Behind a robot's elbow, cables come up from below and turn forward into the open end of a hollow shaft. They need a hood against dust and knocks. 300 a year.

Datum: the shaft's axis at the flat rear face of the gear case. (Left, up) in mm, looking forward.
- The shaft's end is 80 across, flush with the face, and turns.
- The face's lower left edge slants from (20, −162) up to (87, −107).
- A bundle, about 20 thick, rises behind the face's lower edge at (0, −170) and swings out to 75 behind the face before it enters the shaft.
- Two thinner cables branch off it low down and leave to the right.
- The face has M6 threads, 11 deep, at (−141, 37), (−141, −105), (93, 37) and (93, −55).
- A link's eye, radius 60 and 48 wide, turns about a point 103 behind the face and 225 below the axis.
- The hood must come off without unplugging a cable.

The hood is a deep shell with a sloping back, so I cast it in A356 over a core, with a 5 mm wall that stands a knock. It starts 208 mm wide and 268 mm high at the face and falls to 170 by 79 mm at 134 mm depth. The room is low down, where the bundle swings out. The taper also draws the pattern from the sand.

The underside rises slightly to the back and passes about 7 mm over the link's eye.

One opening serves all the cables. It runs from the face 85 mm back along the underside and out through the lower right corner. As it is open toward the face, the hood pulls straight off backward and the cables stay plugged in.

The lower left corner hangs up to 27 mm past the face's slanting edge. A plain rim would leave a second gap there toward the front, about 50 mm long and 22 mm wide, where dust could blow in. So a 5 mm web closes this corner, flush with the rim and lapping 5 mm onto the face. It ends at the cables' opening, clear of the bundle, and the hood still pulls straight off.

Four lugs outside the shell take M6×16 screws. They are spot-faced to 8 mm, so the screws reach 8 mm into the gear case, and nothing has to be reached from inside.

The model, in build123d:

```python
"""Cable hood. x points forward, y left and z up; the shaft's axis meets the gear case's rear face at (-272, 0, 225)."""

import functools
import math
from collections import namedtuple
from build123d import *

WAYS = {"+X": (1, 0, 0), "-X": (-1, 0, 0), "+Y": (0, 1, 0), "-Y": (0, -1, 0), "+Z": (0, 0, 1), "-Z": (0, 0, -1)}
PITCH = {3: 0.5, 4: 0.7, 5: 0.8, 6: 1, 8: 1.25, 10: 1.5, 12: 1.75, 16: 2, 20: 2.5, 24: 3, 36: 2}
CLEARANCE = {3: 3.4, 4: 4.5, 5: 5.5, 6: 6.6, 8: 9, 10: 11, 12: 13.5, 16: 17.5, 20: 22, 24: 26}
CAP_HEAD = {3: 5.5, 4: 7, 5: 8.5, 6: 10, 8: 13, 10: 16, 12: 18, 16: 24, 20: 30}
DRAFT = 1.2
LEAD_IN = 0.5
Cut = namedtuple("Cut", "kind way top floor spots size core fine_pitch", defaults=(0, 0))


class Screws(namedtuple("Screws", "way seat face spots m length")):
    """A set of cap screws: the heads bear at `seat`, the thread starts at `face`."""

    def holes(self, top=None, floor=None):
        return Cut("drill", self.way, self.seat if top is None else top, self.face if floor is None else floor, self.spots, CLEARANCE[self.m])

    def sinks(self, top):
        return Cut("bore", self.way, top, self.seat, self.spots, math.floor(CAP_HEAD[self.m] + 2))

    def threads(self, through=None):
        if through is not None:
            return Cut("tap through", self.way, self.face, through, self.spots, self.m)
        return Cut("tap", self.way, self.face, self.seat - sum(WAYS[self.way]) * (self.length + 2 * PITCH[self.m]), self.spots, self.m)


def polar(r, angle, centre=(0, 0)):
    return (centre[0] + r * math.cos(math.radians(angle)), centre[1] + r * math.sin(math.radians(angle)))


def corners(a, b, centre=(0, 0)):
    return [(centre[0] + i * a / 2, centre[1] + j * b / 2) for i, j in ((-1, -1), (1, -1), (1, 1), (-1, 1))]


def row(count, pitch, middle=0):
    return [middle + pitch * (k - (count - 1) / 2) for k in range(count)]


def oblong(u0, u1, v0, v1, r):
    return [(u0 + r, v0 + r, r), (u1 - r, v0 + r, r), (u1 - r, v1 - r, r), (u0 + r, v1 - r, r)]


CASE_RIM = -252
COVER_THICK = 20
HOOD_X = CASE_RIM - COVER_THICK
HOOD_ROWS = [(3, -128, 80, 62, 330), (58, -122, 74, 65, 240), (134, -108, 62, 69, 148)]  # depth, then y and z from and to
HOOD_SCREWS = Screws("-X", HOOD_X - 8, HOOD_X, [(-141, 262), (-141, 120), (93, 262), (93, 170)], 6, 16)
HOOD_CUTS = [HOOD_SCREWS.sinks(HOOD_SCREWS.seat - 2), HOOD_SCREWS.holes()]
HOOD_WEB = [(28, 76), (83, 121), (83, 60), (28, 60)]  # y and z; it closes the lower left corner, and laps 5 onto the gear case's slanting edge


def point(way, level, spot=(0, 0)):
    k = "XYZ".index(way[-1])
    return Vector(*spot[:k], level, *spot[k:2])


def along(way, level, spot=(0, 0), turn=0):
    """The place at that level and spot whose z points along `way`."""
    return Plane(point(way, level, spot), x_dir=(0, 1, 0) if way[1] == "X" else (1, 0, 0), z_dir=WAYS[way]).location * Rot(0, 0, turn)


def belt_arcs(circles, inset=0):
    """Start, middle and end of the belt's arc on each circle."""
    normals = [math.degrees(math.atan2(b[1] - a[1], b[0] - a[0]) - math.acos((a[2] - b[2]) / math.dist(a[:2], b[:2]))) for a, b in zip(circles, [*circles[1:], circles[0]])]
    arcs = []
    for k, (u, v, r) in enumerate(circles):
        swept = (normals[k] - normals[k - 1]) % 360 - (360 if r < 0 else 0)
        arcs.append([polar(r - inset, normals[k - 1] + swept * f, (u, v)) for f in (0, 0.5, 1)])
    return arcs


def belt(circles, axis="Z", level=0, inset=0):
    if len(circles) == 1:
        return Wire.make_circle(circles[0][2] - inset, Plane(along("+" + axis, level, circles[0])))
    arcs = [[point(axis, level, p) for p in arc] for arc in belt_arcs(circles, inset)]
    return Wire([edge for arc, after in zip(arcs, [*arcs[1:], arcs[0]]) for edge in (Edge.make_three_point_arc(*arc), Edge.make_line(arc[2], after[0]))])


def prism(circles, axis, start, end, inset=0):
    return Solid.extrude(Face(belt(circles, axis, start, inset)), point(axis, end - start))


def wedge(points, axis, start, end):
    return Solid.extrude(Face(Wire.make_polygon([point(axis, start, p) for p in points])), point(axis, end - start))


def rod(d, axis, start, end, spot=(0, 0)):
    return prism([(*spot, d / 2)], axis, start, end)


def soften(solid, axis, levels, radius):
    """Rounds the edges that lie in those levels."""
    k = "XYZ".index(axis)
    return solid.fillet(radius, [e for e in solid.edges() if any(all(abs(tuple(e @ t)[k] - level) < 1e-4 for t in (0, 0.5, 1)) for level in levels)])


def slab(circles, axis, start, end, edge=0, parting=0, draft=DRAFT):
    """A cast prism, drafted away from its parting, with rounded ends."""
    levels = sorted({start, end, min(max(parting, start), end)})
    solid = Solid.make_loft([belt(circles, axis, v, abs(v - parting) * math.tan(math.radians(draft))) for v in levels], ruled=True)
    return soften(solid, axis, [v for v in (start, end) if v != parting], edge) if edge else solid


def spun(points, place=Location()):
    """A profile of (radius, height, corner radius if any), revolved about z."""
    with BuildPart() as solid:
        with BuildSketch(Plane.XZ) as profile:
            Polygon(*[p[:2] for p in points], align=None)
            for p in points:
                if len(p) == 3:
                    fillet(profile.vertices().sort_by_distance((*p[:2], 0))[0], p[2])
        revolve(axis=Axis.Z)
    return solid.part.solid().moved(place)


def cutter(cut):
    """What one machined feature takes away, from z = 0 down."""
    depth = abs(cut.top - cut.floor)
    if cut.kind == "face":
        return wedge(corners(*cut.size), "Z", 1, -depth)
    if cut.kind == "slot":
        u, v, r = cut.size
        with BuildSketch() as slot:
            if 2 * r < min(u, v):
                RectangleRounded(u, v, r)
            else:
                SlotOverall(max(u, v), 2 * r, rotation=90 * (v > u))
        return Solid.extrude(slot.face(), (0, 0, -depth))
    if cut.kind == "trough":
        return rod(min(cut.size), "XY"[cut.size[1] > cut.size[0]], *row(2, max(cut.size)))
    r = cut.size / 2
    if cut.kind == "tap":
        pilot, deeper = r - PITCH[cut.size] / 2, depth + 2 * PITCH[cut.size]
        return spun([(0, 0), (r, 0), (r, -depth), (pilot, -depth), (pilot, -deeper), (0, -deeper)])
    if cut.kind == "seat":
        return spun([(0, 0), (r + LEAD_IN, 0), (r, -LEAD_IN), (r, -depth), (0, -depth)])
    if cut.kind == "spigot":
        return spun([(cut.core / 2 - LEAD_IN, 0), (r, 0), (r, -depth), (cut.core / 2, -depth), (cut.core / 2, -LEAD_IN)])
    return rod(cut.size, "Z", 0, -depth)


def machine(cuts, frame=Location()):
    """Takes the machined features out of the part that is being built."""
    for cut in cuts:
        tool = cutter(cut)
        add([tool.moved(frame * along(cut.way, cut.top, spot, 0 if cut.kind in ("face", "slot", "trough") else 17)) for spot in cut.spots], mode=Mode.SUBTRACT)


def hood_shape(wall):
    last = HOOD_ROWS[-1][0]
    wires = [belt(oblong(y0 + wall, y1 - wall, z0 + wall, z1 - 2 * wall, 30 - wall), "X", HOOD_X - min(depth, last - wall)) for depth, y0, y1, z0, z1 in HOOD_ROWS]
    rim = Solid.extrude(Face(wires[0]), (HOOD_ROWS[0][0], 0, 0))
    return soften(Solid.make_loft(wires), "X", [HOOD_X - last + wall], 14 - wall) + rim


@functools.cache
def hood_skin():
    with BuildPart() as skin:
        add(hood_shape(0))
        for y, z in HOOD_SCREWS.spots:
            add(slab([(y, z, 11), (0.7 * y, z, 14)], "X", HOOD_CUTS[0].top, HOOD_X, parting=HOOD_X, draft=3))
    return skin.part


def hood_rooms():
    return [hood_shape(5) - wedge(HOOD_WEB, "X", HOOD_X - 5, HOOD_X + 1), prism(oblong(HOOD_X - 85, HOOD_X + 15, -135, 36, 10), "Z", 55, 92)]


skin = hood_skin()
rooms = hood_rooms()
cuts = HOOD_CUTS

with BuildPart() as piece:
    add(skin)
    for room in rooms:
        add(room, mode=Mode.SUBTRACT)
    machine(cuts)

result = piece.part
```
